The front of a robot vacuum rests on one small roller, which has to swing round freely as the cleaner turns. Design the piece that holds it.

Take the swivel axis as datum, with z = 0 on the floor. The ABS base has a round well, 28 mm across at its mouth at z = 8 and 27.6 at its flat roof at z = 18. From the roof a bore goes up through a tower that ends at z = 28.7; it is 6.3 mm wide, narrowing to 6.1. The space above the tower can be reached during assembly.

The roller is 14 mm across and 8 mm wide, and turns on a 2 mm steel pin, 12 mm long, knurled at one end. Somebody leaning on the front can put 56 N on it. Hair and grit get in. 100,000 a year.

A stem in the tower gives the longest guide, so the fork has a 6 mm stem up to z = 29. A 9 mm shoulder at z = 18 carries the load on the well's roof. The stem stands 0.3 above the tower, so a collar screw in its end keeps the fork in without clamping it.

The roller's pin is 5 mm behind the swivel. That trail makes it follow, and the roller still swings within about 12 mm of the axis, inside the well. The offset bends the stem by 56 x 5 = 280 N mm, only 13 MPa with the screw's hole allowed for.

Two cheeks about 2.1 mm thick leave some 0.3 mm on each side of the roller. Their holes are 1.94, so the pin is held by its press. A 25 mm disc above the roller closes most of the well against hair.

It is moulded in acetal, which turns on the ABS base without grease. Two side pins in the mould form the cheeks' holes.

The model, in CadQuery:

```python
"""Caster fork. The stem stands on the z axis; z = 0 is the floor."""

import math
import cadquery as cq

RIB_DRAFT = 0.5
PILOT_D = 2.1
TRAIL = 5
ROLLER_R = 7
ROLLER_W = 8
PIN_GRIP_D = 1.94
WELL_R, WELL_Z, STEM_D, STEM_Z = 14, 18, 6, 29


def tan(degrees):
    return math.tan(math.radians(degrees))


def turned(corners):
    """A profile (r, z) revolved about z."""
    return cq.Workplane("XZ").polyline(corners).close().revolve(360, (0, 0, 0), (0, 1, 0))


def bore(d, z0, z1, lead=0.3, draft=0):
    """A seat or small hole from z0 to z1, with a lead-in at z0."""
    way, end = 1 if z1 > z0 else -1, d / 2 - abs(z1 - z0) * tan(draft)
    return turned([(0, z0), (d / 2 + lead, z0), (d / 2, z0 + way * lead), (end, z1), (0, z1)])


def pilot(z0, z1):
    """The cored hole for a thread-forming screw that enters at z0."""
    return bore(PILOT_D, z0, z1, draft=RIB_DRAFT)


disc, inner = 2 * ROLLER_R + 1.2, ROLLER_W / 2 + 0.3
top = disc + 0.5
slope = top * tan(RIB_DRAFT)

# Both cheeks seen along x, drafted inside and out
walls = (
    cq.Workplane("YZ")
    .polyline([
        (inner + 0.1, 0),
        (inner + 2.2 - slope, 0),
        (inner + 2.2, top),
        (inner + 0.1 - slope, top),
    ])
    .close()
    .extrude(12, both=True)
    .mirror("XZ", union=True)
)
cheeks = (
    cq.Workplane("XZ")
    .polyline([
        (-TRAIL - 3.4, ROLLER_R - 3.2),
        (-TRAIL + 3, ROLLER_R - 3.2),
        (5, top),
        (-TRAIL - 4.6, top),
    ])
    .close()
    .extrude(10, both=True)
    .edges("|Y")
    .edges("<Z")
    .fillet(2.6)
    .intersect(walls)
)

pin = (
    cq.Workplane("XZ", origin=(-TRAIL, 0, ROLLER_R))
    .circle(PIN_GRIP_D / 2)
    .extrude(10, both=True)
)

fork = (
    turned([
        (0, disc),
        (WELL_R - 1.5, disc),
        (WELL_R - 1.55, disc + 1.8),
        (4.6, disc + 1.8),
        (4.5, WELL_Z),
        (STEM_D / 2, WELL_Z),
        (STEM_D / 2 - 0.1, STEM_Z - 0.4),
        (STEM_D / 2 - 0.4, STEM_Z),
        (0, STEM_Z),
    ])
    .union(cheeks)
    .cut(pilot(STEM_Z, disc + 1.6))
    .cut(pin)
)

result = fork
```
